One elbow of a jack is pulled inward by a lead screw, and this part turns the screw's rotation into that pull. The screw is Tr 12 x 2, right hand, and crosses the elbow pin at its centre; use that crossing as datum.

- Pin: 19.5 mm, square to the screw.
- Arm ears: 23 mm apart inside, either side of the screw.
- Arm webs: their inner faces pass 16 mm from the pin's axis.
- Along the screw, up to 40 mm is free inboard and 16 mm outboard.

The pull reaches 21 kN, directed inboard. The part must not turn with the screw, but the arms swing round it through 64°. Stops on the screw press against both of its ends. It is greased and used seldom, in a damp boot. Make 200,000 a year.

Pin and screw cross here, so the part is a spool round the pin with a threaded tube through it. The pin's hole cuts away the middle of the thread. I therefore put the working length inboard: the tube reaches 34 mm, which leaves 24 mm, or 12 turns. At 21 kN the flanks see 21000 / (12 × π × 11 × 1) = 51 MPa. Outboard, a short boss ends at 14 mm and faces the stop.

The pull runs from the tube round the spool to the far side of the pin. The tube therefore flares from 19 to about 23 mm in height where it meets the spool, whose wall is at least 3.15 mm thick round the 19.7 mm hole.

C45 is drop forged, parted in the plane of both axes, with 5° draft and 1.5 mm radii at the cheeks. A width of 21 mm leaves 1 mm a side for flash and mismatch. Both holes are then drilled, the thread is tapped and the part is zinc plated.

The part in OpenSCAD (millimetres):

```openscad
// Nut.

$fn = 96;

ARM_T = 2.5;
UPPER_W = 28;
PIN_HOLE = 19.7;
THREAD_D = 12;
INSIDE_W = UPPER_W - 2 * ARM_T;
NUT_W = INSIDE_W - 2; // leaves room for the forging's flash and mismatch
CHEEK_D = 28;
CHEEK_Y = 7.5;
BARREL_D = 26;
BARREL_Y = 6.5;
BOSS_D = 17.5;
NUT_OUT = 14;
DRAFT = 5;
FORGE_R = 1.5;
// threaded tube, pointing inward; it flares into the spool to spread the pull
TUBE_ROOT_D = 25;
TUBE_D = 19;
NUT_IN = 34;

module spool() {
    half = [[0, NUT_W], [CHEEK_D / 2, NUT_W], [CHEEK_D / 2, CHEEK_Y], [BARREL_D / 2, BARREL_Y]];
    profile = concat(half, [for (i = [len(half) - 1:-1:0]) [half[i][0], -half[i][1]]]);

    rotate([90, 0, 0])
        rotate_extrude()
            intersection() {
                offset(r = -FORGE_R) offset(delta = FORGE_R)
                    offset(r = FORGE_R) offset(delta = -FORGE_R)
                        polygon(profile);
                translate([0, -2 * NUT_W])
                    square([CHEEK_D, 4 * NUT_W]);
            }
}

module boss() {
    rotate([0, 90, 0])
        cylinder(d = BOSS_D, h = 3 * NUT_OUT, center = true);
}

module tube() {
    rotate([0, 90, 0])
        cylinder(d1 = TUBE_ROOT_D, d2 = TUBE_D, h = NUT_IN + 1);
}

module dies() {
    length = NUT_IN + NUT_OUT;
    inset = 2 * CHEEK_D * tan(DRAFT);

    translate([(NUT_IN - NUT_OUT) / 2, 0, 0])
        hull()
            for (side = [0, 1])
                mirror([0, 0, side])
                    linear_extrude(CHEEK_D, scale = [1 - inset / length, 1 - inset / NUT_W])
                        square([length, NUT_W], center = true);
}

// A spool round the trunnion pin (along y), crossed by a tube for the screw (along x); the dies part at z = 0.
module nut_forging() {
    intersection() {
        union() {
            spool();
            boss();
            tube();
        }
        dies();
    }
}

module pin_hole() {
    rotate([90, 0, 0])
        cylinder(d = PIN_HOLE, h = 2 * NUT_W, center = true);
}

module screw_hole() {
    rotate([0, 90, 0])
        cylinder(d = THREAD_D, h = 4 * NUT_IN, center = true);
}

difference() {
    nut_forging();
    pin_hole();
    screw_hole();
}
```
